The rear half of the skirt round a 35 kg indoor robot's base. It hides castors and wheels and holds the parts that meet the charging dock.

Datum: base centre at floor level; angles from straight astern; mm.
- Continue the front half's outline: radius 264 at z 20, leaning out 6°, with a bead of radius 274 from z 83 to 93. The front half moves back 4 mm when bumped, and then ends 0.5 mm ahead of the middle line.
- Hang from the chassis plate's underside at z 70, on M4 threads at radius 238, ±20° and ±68°.
- Two M5 charge contacts at ±9° and an M12 beacon receiver at 0°, all at z 50.
- Clear castors at radius 208, ±40°, which sweep a radius of 48.
- Docking at up to 0.3 m/s, shoes, mop water.
- Removable from below.
- 1,000 a year; no tools with side actions.

Black ABS, injection moulded, suits a wet, knocked skirt with posts inside. The wall is 3.2 mm, and the mould opens downward.

Four hollow posts reach up to the plate, each tied to the wall by a rib. Their wells open downward, so the screws go in from below against a 3 mm floor.

A long moulding shrinks by a varying amount. The two middle posts have round 4.5 mm holes and locate the band; the outer two have slots of 6.5 × 4.5 mm that point toward them. Each slot lies 258 mm from the point midway between the round holes. Over that length 0.2% of scatter is 0.5 mm, and the slots take it, since they leave an M4 screw 1.25 mm either way.

An inward lip stiffens the lower edge, with a scallop of 99 mm diameter round each castor. The three dock holes lie across the mould's opening direction. They are drilled in a jig, which saves side actions.

The part in OpenSCAD (millimetres):

```openscad
// Rear band.

$fn = 96;
BAND_FN = 360; // facets of the large radii
eps = 0.01;

WALL = 3.2;
DRAFT = 1;
SHUT_OFF = 4; // the lean of faces on which a mould's halves shut
CLEAR_4 = 4.5; // clearance holes
CLEAR_5 = 5.5;
BAND_Z = 20;
BAND_TOP = 93;
BAND_R = 264;
BAND_LEAN = 6;
BAND_LIP_R = 246;
BEAD_R = 274;
BEAD_H = 10;
BAND_SEAM = 0.5;
BAND_POST_R = 238;
BAND_POST_ANGLES = [-68, -20, 20, 68];
BAND_POST_D = 19;
BAND_SLOT = 6.5; // the rear band's outer screws stand in slots, which take up the scatter of its shrinkage
CHASSIS_Z = 70;
SONAR_HOLE = 12.2;
DOCK_Z = 50;
DOCK_ANGLE = 9;
CASTOR_R = 208;
CASTOR_ANGLE = 40;
CASTOR_ROOM = 99;
BAND_FLOOR = 3;
DOCK_HOLES = [[-DOCK_ANGLE, CLEAR_5], [0, SONAR_HOLE], [DOCK_ANGLE, CLEAR_5]];

// The point in plan at that angle from straight behind.
function bearing(radius, angle) = [radius * sin(angle), radius * cos(angle)];

function band_radius(z) = BAND_R + (z - BAND_Z) * tan(BAND_LEAN);

// A round boss or pocket that widens upward.
module taper(d, length, draft = DRAFT) {
    cylinder(d1 = d, d2 = d + 2 * length * tan(draft), h = length);
}

// A rib with round corners that widens upward.
module tapered_pad(wide, high, radius, length, draft = DRAFT) {
    hull()
        for (i = [-1, 1], j = [-1, 1])
            translate([i * (wide / 2 - radius), j * (high / 2 - radius), 0])
                taper(2 * radius, length, draft, $fn = 32);
}

// The black band's full outline. Inside the bead it leans as a shut-off, since the core runs on past the band's ends.
module band_section(inset = 0) {
    bottom = BAND_Z + inset;
    bead_z = BAND_TOP - BEAD_H + 0.5 * inset;
    top = BAND_TOP + inset;
    lean = inset > 0 ? (top - bead_z - 1.5) * tan(SHUT_OFF) : 0.3;
    r = 6 - inset;
    corner_x = band_radius(bottom) - inset + r * tan(BAND_LEAN) - r / cos(BAND_LEAN);
    steps = 12;
    polygon(concat(
        [[0, bottom]],
        [for (i = [0 : steps])
            let (a = -90 + i * (90 - BAND_LEAN) / steps)
            [corner_x + r * cos(a), bottom + r + r * sin(a)]],
        [
            [band_radius(bead_z - 1) - inset, bead_z - 1],
            [BEAD_R - inset - lean, bead_z + 1.5],
            [BEAD_R - inset, top],
            [0, top]
        ]
    ));
}

// The opening inside the band's lower lip, with a scallop where each castor swivels.
module band_mouth() {
    translate([0, 0, BAND_Z - eps]) {
        taper(2 * BAND_LIP_R, WALL + 1 + eps, SHUT_OFF, $fn = BAND_FN);
        for (angle = [-CASTOR_ANGLE, CASTOR_ANGLE])
            translate(bearing(CASTOR_R, angle))
                taper(CASTOR_ROOM, WALL + 1 + eps, SHUT_OFF, $fn = 180);
    }
}

module band_shell() {
    difference() {
        rotate_extrude(angle = 180, $fn = BAND_FN)
            difference() {
                band_section();
                band_section(WALL);
            }
        band_mouth();
        // the seam, with draft
        translate([0, BAND_SEAM, BAND_TOP])
            rotate([DRAFT, 0, 0])
                translate([-BEAD_R - 1, -10, -BAND_TOP])
                    cube([2 * BEAD_R + 2, 10, BAND_TOP + 1]);
    }
}

// Places children where the band is screwed under the chassis plate, with x outward and z down.
module at_posts(z) {
    for (angle = BAND_POST_ANGLES)
        rotate(90 - angle)
            translate([BAND_POST_R, 0, z])
                mirror([0, 0, 1])
                    children();
}

// Half of the band with its four hollow posts, which reach up to top and are floor_t thick there.
module band_half(top, floor_t) {
    difference() {
        union() {
            band_shell();
            at_posts(top)
                taper(BAND_POST_D, top - BAND_Z);
            intersection() {
                at_posts(top - 14)
                    translate([18, 0, 0])
                        tapered_pad(24, 1.5, 0.4, top - 15 - BAND_Z, 0.5);
                rotate_extrude(angle = 180, $fn = BAND_FN)
                    band_section(WALL / 2);
            }
        }
        at_posts(top - floor_t)
            taper(BAND_POST_D - 4.4, top - floor_t);
    }
}

module slot(length, d) {
    hull()
        for (i = [-1, 1])
            translate([i * (length - d) / 2, 0])
                circle(d = d);
}

module screw_holes() {
    posts = [for (angle = BAND_POST_ANGLES) bearing(BAND_POST_R, angle)];
    translate([0, 0, CHASSIS_Z - BAND_FLOOR - 1])
        linear_extrude(BAND_FLOOR + 1 + eps) {
            for (i = [1, 2])
                translate(posts[i])
                    circle(d = CLEAR_4);
            for (i = [0, 3]) // each slot points between the two round holes
                translate(posts[i])
                    rotate(atan2(posts[i][1] - posts[1][1], posts[i][0]))
                        slot(BAND_SLOT, CLEAR_4);
        }
}

// Charge contacts and dock receiver, square to the outside of the band.
module dock_holes() {
    for (hole = DOCK_HOLES)
        rotate(90 + hole[0])
            translate([band_radius(DOCK_Z), 0, DOCK_Z])
                rotate([0, 90 + BAND_LEAN, 0])
                    cylinder(d = hole[1], h = 3 * WALL, center = true);
}

difference() {
    band_half(CHASSIS_Z, BAND_FLOOR);
    screw_holes();
    dock_holes();
}
```
